The camera focus controller hangs in a 19 inch rack by its front plate alone; this is that plate.

Datum: middle of the width, underside of the case behind, which is 432 mm wide. Rack screws, M6, are at x = ±232.55, heights 2.45 and 75.5. The case offers M3 threads at (13, 11) and (13, 72). Two small blocks on the plate's front at (±210, 73.5) are pulled on by M3 screws from inside the case. A drawer front ends 6 mm below the datum, and a shelf begins 89 above. The shelf's lip hangs down to 82, from 3.5 mm in front of the rack's mounting plane.

In the plate go a 12 mm camera socket at (-129, 40), two push buttons with 12.8 mm square bodies, for cut-outs of 13 mm, at (±13, 40), and 3 mm lamps at (±13, 58), (139, 40) and (139, 32).

The unit weighs up to 5 kg, centred 120 mm behind the plate. It is wiped daily. 250 a year.

The unit's weight tries to pull the top of the case away from the plate and presses its lower edge against it. The moment is 5 x 9.81 x 0.12 = 5.9 N m, so the two upper corner screws take about 40 N each. They sit 22.5 mm from the rack screws. On a 30 mm strip of 3 mm plate that gives about 20 MPa, which 5052 aluminium carries easily.

The plate is 482.6 mm wide, the standard rack width, and 88 mm high, which leaves a gap of 1 mm to the drawer and 6 to the shelf. At 3 mm thick it passes behind the shelf's lip with 0.5 mm to spare. Corners have a 2 mm radius.

It is a flat laser-cut blank. The four lamp holes, 3.1 mm, are about as small as the plate is thick, so they are drilled for a clean, round fit. The square holes are cut to 13 mm, 0.2 mm over the buttons' bodies.

A router breaks the edges before powder coating, because hands and cloths pass over them every day. The lamp holes, the square holes and the socket's 12.2 mm hole are plugged for the coating: 0.08 mm of powder on each wall would narrow 3.1 mm to 2.94, and a 3 mm lamp would not go in. The buttons and the socket would keep only 0.04 mm of play.

The part in FreeCAD (millimetres):

```python
"""Focus face."""

import FreeCAD as App
import Part
from FreeCAD import Vector

CLEAR = {3: 3.4, 4: 4.5, 5: 5.5, 6: 6.6, 8: 9.0}
U = 44.45
RACK_W = 482.6
RACK_X = 232.55
RACK_Z = 229.5
U_HOLES = (6.35, 22.225, 38.1)


def rack(unit, hole):
    """Height of hole 0, 1 or 2 of a rack unit."""
    return RACK_Z + unit * U + U_HOLES[hole]


ROUND_HOLE = 12.2
FACE_T = 3
BUTTON = (13, 13)
FOCUS_Z, FOCUS_MID, FOCUS_FACE_H, FOCUS_HOLES = 843, 39, 88, (rack(13, 2), rack(15, 1))
FOCUS_SOCKET, FOCUS_BUTTONS, FOCUS_SCREWS = (-129, 40), [(-13, 40), (13, 40)], [(13, 11), (13, 72)]
FOCUS_LAMPS = [(-13, 58), (13, 58), (139, 40), (139, 32)]
LIP_BLOCK_SCREWS = [(-210, 73.5), (210, 73.5)]


def discs(d, points):
    return [Part.makeCylinder(d / 2, FACE_T, Vector(x, 0, z), Vector(0, -1, 0)) for x, z in points]


def panes(w, h, points):
    return [Part.makeBox(w, FACE_T, h, Vector(x - w / 2, -FACE_T, z - h / 2)) for x, z in points]


def rack_holes(heights, origin=0):
    return [(s * RACK_X, z - origin) for s in (-1, 1) for z in heights]


part = panes(RACK_W, FOCUS_FACE_H, [(0, FOCUS_MID)])[0]
corners = [e for e in part.Edges if abs(e.BoundBox.YLength - FACE_T) < 0.01]
part = part.makeFillet(2, corners)

cutters = []
for d, points in ((CLEAR[6], rack_holes(FOCUS_HOLES, FOCUS_Z)), (CLEAR[3], FOCUS_SCREWS + LIP_BLOCK_SCREWS), (ROUND_HOLE, [FOCUS_SOCKET]), (3.1, FOCUS_LAMPS)):
    cutters += discs(d, points)
cutters += panes(*BUTTON, FOCUS_BUTTONS)

result = part.cut(cutters)
Part.show(result)
```
